The 4 mm steel roof over a machine's water tanks must catch what is spilled in filling, up to 20 L/min from a tap. We need 300 rims a year to make it a pan. With x from the centreline, positive to the left, and y back from the front edge, the roof's corners lie at x = ±88, y = 0; ±199.5, 92; ±241, 382; and at ±180, 480, where it bends up. At the right rear corner a separate overflow sill, 3 mm thick and 8 high, runs straight from (-236, 381) to (-178, 469). With the drain open, water stands 19 mm deep.

Water at 19 mm sets the height. I take 25 mm, which leaves 6 mm for splashing.

Folding rims up from the roof itself would leave open corners where the edges meet at odd angles. One flat bar, 25 x 3 mm, set on edge and bent round, has no joints except at the overflow. S235 welds to the roof, and both can be coated together afterwards.

The bar follows the roof's outline a few millimetres inside its edge, which leaves a ledge for the sealing weld. Its rear run lies at y = 469, clear of the roof's bend. Six corners are bent to a radius of 20 mm on the middle line, easy across a 3 mm thickness. The hoop stays open between its two ends at the right rear, where the sill fills the gap and lets the surplus out.

The model, in FreeCAD:

```python
"""Pan rim. Flat bar on edge, bent to a hoop and seal-welded to the roof.

Here y = 0 lies 255 mm behind the roof's front edge, and z = 0 at half the bar's height, 12.5 mm above the roof.
"""

import math

import FreeCAD as App
import Part
from FreeCAD import Vector

PAN = [(86, -250.5), (195, -161), (236, 126), (178, 214)]
PAN_RIM = (3, 25)
PAN_R = 20
WEIR = [(-x, y) for x, y in PAN[2:]]


def pan_corners():
    """The middle line of the pan's rim, from one end of the weir round to the other."""
    return [WEIR[1], *PAN[::-1], *[(-x, y) for x, y in PAN[:-1]]]


def rim_side(offset):
    """One side of the bar, offset outwards from the middle line: its edges and its two end points."""
    points = [Vector(x, y, -PAN_RIM[1] / 2) for x, y in pan_corners()]
    radius = PAN_R + offset

    # The line runs clockwise, so outwards is to its left
    d = (points[1] - points[0]).normalize()
    start = points[0] + Vector(-d.y, d.x, 0) * offset
    d = (points[-1] - points[-2]).normalize()
    end = points[-1] + Vector(-d.y, d.x, 0) * offset

    edges = []
    last = start
    for before, corner, after in zip(points, points[1:], points[2:]):
        u = (before - corner).normalize()
        v = (after - corner).normalize()
        inward = (u + v).normalize()
        half = u.getAngle(v) / 2
        centre = corner + inward * (PAN_R / math.sin(half))
        setback = PAN_R / math.tan(half)
        arc_start = centre + (corner + u * setback - centre) * (radius / PAN_R)
        arc_end = centre + (corner + v * setback - centre) * (radius / PAN_R)
        edges.append(Part.LineSegment(last, arc_start).toShape())
        edges.append(Part.Arc(arc_start, centre - inward * radius, arc_end).toShape())
        last = arc_end
    edges.append(Part.LineSegment(last, end).toShape())
    return edges, start, end


outer, outer_start, outer_end = rim_side(PAN_RIM[0] / 2)
inner, inner_start, inner_end = rim_side(-PAN_RIM[0] / 2)
profile = Part.Wire([
    *outer,
    Part.LineSegment(outer_end, inner_end).toShape(),
    *inner[::-1],
    Part.LineSegment(inner_start, outer_start).toShape(),
])
hoop = Part.Face(profile).extrude(Vector(0, 0, PAN_RIM[1]))

result = hoop
Part.show(result)
```
